Each drone stands on four legs that lean 20 degrees from the vertical, and they are its landing springs. All distances run up the leg from the skid's axis. The foot rests in a clamp with a 20.05 mm bore, from 22 to 46 mm. Clamps of the same bore grip the leg at 375 mm, for a rung, and at 406 mm, for a brace that ties it to the opposite leg. The top enters a blind bore of 20.2 mm at 627 mm and meets its floor at 666 mm; an M4 bolt crosses there at 648 mm. A hard landing puts 17 J into each leg, and it must spring back. Wet grass, soil and spray. We need 480 a year.

Energy decides this part. The leg bends as a beam held at its top and at the brace, with the greatest moment at the brace. A tube stores M²L/6EI over the 627 mm.

The clamps fix the outside at 20 mm. With a 2 mm wall the section modulus is 464 mm³. 7075-T6 at about 500 MPa then allows 232 N m and stores 17 J, just what is asked, so a drop test has to confirm it. 6061 would store about 5 J before it bends for good.

The length is 666 - 22 = 644 mm, so both ends bear on metal and the bolt carries no landing load. The only hole is 4.5 mm, near the top, where bending is small; at the brace the tube is whole. It is sawn to length and drilled in a jig, so a replacement is cheap to make.

The part in CadQuery (millimetres):

```python
"""Leg. It runs up along z from its lower end at z = 0, which lies 22 mm up the leg from the skid's axis."""

import cadquery as cq

CLEAR = {3: 3.4, 4: 4.5, 5: 5.5, 6: 6.6}
SKID_D = 22
GEAR_WALL = 2
LEG_D = 20
LEG_TOP = 666
LEG_BOLT = 648
TEE_NECK = 11
LEG_FOOT = SKID_D / 2 + TEE_NECK
LEG_L = LEG_TOP - LEG_FOOT
diameter = LEG_D
wall = GEAR_WALL
length = LEG_L
crosses = [LEG_BOLT - LEG_FOOT]
cross_d = CLEAR[4]

tube = cq.Workplane("XY").circle(diameter / 2).circle(diameter / 2 - wall).extrude(length)
holes = (
    cq.Workplane("YZ")
    .pushPoints([(0, z) for z in crosses])
    .circle(cross_d / 2)
    .extrude(diameter, both=True)
)

result = tube.cut(holes)
```
